Service platforms stand above the side beams of a large yard vehicle. This post holds up one corner of a platform.

- Below: the flat top of a welded steel beam, 20 mm thick.
- Above: the underside of a 10 mm platform plate, 500 mm higher. The plate has an 11 mm hole over the post's axis, and an M10 × 20 bolt comes down through it.
- The post's axis lies 208 mm from the beam's middle line. The beam's top plate ends at 218 mm, against the beam's 12 mm side plate, whose upper edge is flush with it.
- Load: 5 kN down from people and a ladder, with 0.5 kN sideways across the beam at the top.
- The platform must unbolt for repairs.
- Outdoors in salt air.
- 120 a year.

The beam's top plate ends only 10 mm outside the bolt's axis, so the post can be 20 mm thick and no more if it is to stand on the plate. I use S235 flat bar, 80 × 20 mm, sawn to 500 mm and welded to the beam.

The sideways push bends it about its thin axis: 0.5 kN × 500 mm = 250 Nm on 5,333 mm³, or 47 MPa. As a free-standing column it would buckle at about 110 kN, far above 5 kN. The 80 mm width gives a long weld along the beam on both faces; the outer one lies on the side plate's edge.

The top end has one M10 thread, 20 mm deep. The bolt enters it by 10 mm, one diameter, and 5 mm of steel remains on each side of the hole. It is painted together with the beam.

The model, in FreeCAD:

```python
"""Platform post."""

import FreeCAD as App
import Part
from FreeCAD import Vector

FLANGE = 20
BEAM_HI = 3050
PLATFORM_Z = 3550


def drill(shape, places, d, depth):
    """Holes in the shape, each from its place down along -z."""
    for place in places:
        shape = shape.cut(Part.makeCylinder(d / 2, depth, place, Vector(0, 0, -1)))
    return shape


def make_platform_post():
    high = PLATFORM_Z - BEAM_HI
    post = Part.makeBox(80, FLANGE, high, Vector(-40, -FLANGE / 2, 0))
    return drill(post, [Vector(0, 0, high)], 10, 20)


result = make_platform_post()
Part.show(result)
```
